A 200 W servo drives a robot's elbow through a toothed belt, and this part carries the motor and lets the belt be tensioned. From the motor's axis, with z = 0 at its mounting face, the driven shaft is at (33.5, −164.1); two pads in the plane z = 0, 60 × 14 mm each and centred at (−4.5, ±40), have M5 threads 22 mm to each side of their centres, and the motor hangs between them. The motor has a 60 mm square face, a 50 mm pilot and four M5 clearance holes on a 70 mm circle; its pulley's hub, 30 mm across, comes down to z = 5, the belt runs from z = 15 upwards, and it pulls with 44 N at peak torque. The housing is dry, and 400 are built a year.

All faces lie in one plane, so a flat plate will do. I cut it by laser from 6.35 mm mild steel: stiff, cheap, and thick enough to tap. The four M5 motor threads go right through, 1.27 diameters of thread. Zinc plating keeps rust away.

The outline joins two rectangles: 66 × 98 mm over the pads, and 64 × 62 mm round the motor, which stands 4.5 mm off the pads' middle.

A 50.3 mm hole clears the pilot. It also lets the pulley's hub dip below the plate's upper face, which keeps the pulley close to the motor.

Four slots, 5.5 mm wide with 4 mm between end centres, run along y. The belt leans only 11.5° from that direction, so nearly all of the ±2 mm of travel tensions it. M5 heads on the plate reach z = 11.35 and stay under the belt.

The model, in build123d:

```python
"""J3 motor plate."""

import math
from typing import NamedTuple
from build123d import *

Z = Vector(0, 0, 1)
LEAD_IN = 0.5
THICK_PLATE = 6.35
PITCH = {3: 0.5, 4: 0.7, 5: 0.8, 6: 1, 8: 1.25, 10: 1, 14: 1, 20: 1.5, 25: 1.5}  # from M10 they are fine
CLEARANCE = {3: 3.4, 4: 4.5, 5: 5.5, 6: 6.6, 8: 9}


class Holes(NamedTuple):
    """Like holes, cut against `up` from each spot. Over each stands a counterbore, `head` across and `sink` high."""
    spots: list
    up: Vector
    d: float
    depth: float
    kind: str = "drill"  # or "tap" (blind), "tap through", "ream", "seat" (bored, with a lead-in), "pocket"
    head: float = 0
    sink: float = 0

    def shifted(self, by):
        return [p + self.up * by for p in self.spots]

    def reversed(self):
        """The same through holes, seen from their other end."""
        return Holes(self.shifted(-self.depth), -self.up, self.d, self.depth + self.sink, self.kind)


def laid(place, points, z=0):
    return [(place * Pos(u, v, z)).position for u, v in points]


def polar(circle, count, start=None):
    turns = [math.radians((180 / count if start is None else start) + 360 * k / count) for k in range(count)]
    return tuple((circle / 2 * math.cos(t), circle / 2 * math.sin(t)) for t in turns)


def corners(u, v):
    return [(u, v), (-u, v), (-u, -v), (u, -v)]


class Motor(NamedTuple):
    """An AC servo with brake and absolute encoder. Its mounting face is z = 0, its shaft up."""
    frame: float
    length: float
    stator: float
    cap: float
    pilot: float
    bolts: tuple
    thread: int
    shaft: float
    shaft_l: float
    sockets: tuple  # for power and for the encoder: behind the face, on the -x side
    relief: float = 11  # of the corners, for the screws
    flange: float = 7
    pilot_h: float = 2.5


MOTOR_200 = Motor(60, 100, 45, 54, 50, polar(70, 4), 5, 14, 25, (25, 87))  # ordered with a short shaft, which ends under the belt's cover
SLOT_TRAVEL = 4
J3_MOTOR_X = -33.5
J3_PLATE = (66, 98)
J3_PLATE_X = -38
J3_SEAT = 64
J3_SLOTS = [(u + J3_PLATE_X - J3_MOTOR_X, v) for u, v in corners(22, 40)]


def chamfered(points):
    """A profile of (radius, z) corners; a third number chamfers that corner."""
    out = []
    for k, (r, z, *c) in enumerate(points):
        for near in (points[k - 1], points[(k + 1) % len(points)]) if c else ():
            run = math.dist((r, z), near[:2])
            out.append((r + (near[0] - r) * c[0] / run, z + (near[1] - z) * c[0] / run))
        if not c:
            out.append((r, z))
    return out


def turned(profile):
    with BuildPart() as part:
        with BuildSketch(Plane.XZ):
            Polygon(*chamfered(profile), align=None)
        revolve(axis=Axis.Z)
    return part.part


def drilled_depth(holes):
    return holes.depth + (2 * PITCH[holes.d] if holes.kind == "tap" else 0)


def cut_holes(*sets):
    """Takes the holes out of the part being built."""
    for h in sets:
        r, over = h.d / 2, 0.2
        mouth = [(0, h.sink + over), (h.head / 2, h.sink + over), (h.head / 2, 0), (r, 0)] if h.head else [(0, 0), (r, 0)]
        if h.kind == "seat":
            mouth = [(0, 0), (r + LEAD_IN, 0), (r, -LEAD_IN)]
        core = [(r - PITCH[h.d] / 2, -h.depth), (r - PITCH[h.d] / 2, -drilled_depth(h))] if h.kind == "tap" else []
        tool = turned([*mouth, (r, -h.depth), *core, (0, -drilled_depth(h))])
        add([Plane(p, z_dir=h.up).location * tool for p in h.spots], mode=Mode.SUBTRACT)


def rounded(width, height, radius, at=(0, 0)):
    with BuildSketch() as shape:
        with Locations(at):
            RectangleRounded(width, height, radius)
    return shape.sketch


def flat_piece(sketch, thickness, *holes):
    with BuildPart() as part:
        extrude(sketch, amount=thickness, dir=Z)
        cut_holes(*holes)
    return part.part


def motor_holes(motor, thickness, at=(0, 0)):
    spots = laid(Pos(at), motor.bolts, thickness)
    return Holes(spots, Z, motor.thread, thickness, "tap through")


def slotted(outline, motor, at, slots, size, angle):
    """A motor plate: the pilot's hole, and slots in which the motor slides to tension its belt."""
    with BuildSketch() as shape:
        add(outline)
        with Locations(at):
            Circle(motor.pilot / 2 + 0.15, mode=Mode.SUBTRACT)
        with Locations(*slots):
            SlotCenterToCenter(SLOT_TRAVEL * size / 5, CLEARANCE[size], rotation=angle, mode=Mode.SUBTRACT)
    return shape.sketch


J3_PLATE_HOLES = motor_holes(MOTOR_200, THICK_PLATE)


def j3_plate_outline():
    with BuildSketch() as shape:
        add([rounded(*J3_PLATE, 10, (J3_PLATE_X - J3_MOTOR_X, 0)), rounded(J3_SEAT, J3_SEAT - 2, 7)])
    return slotted(shape.sketch, MOTOR_200, (0, 0), J3_SLOTS, 5, 90)


result = flat_piece(j3_plate_outline(), THICK_PLATE, J3_PLATE_HOLES)
```
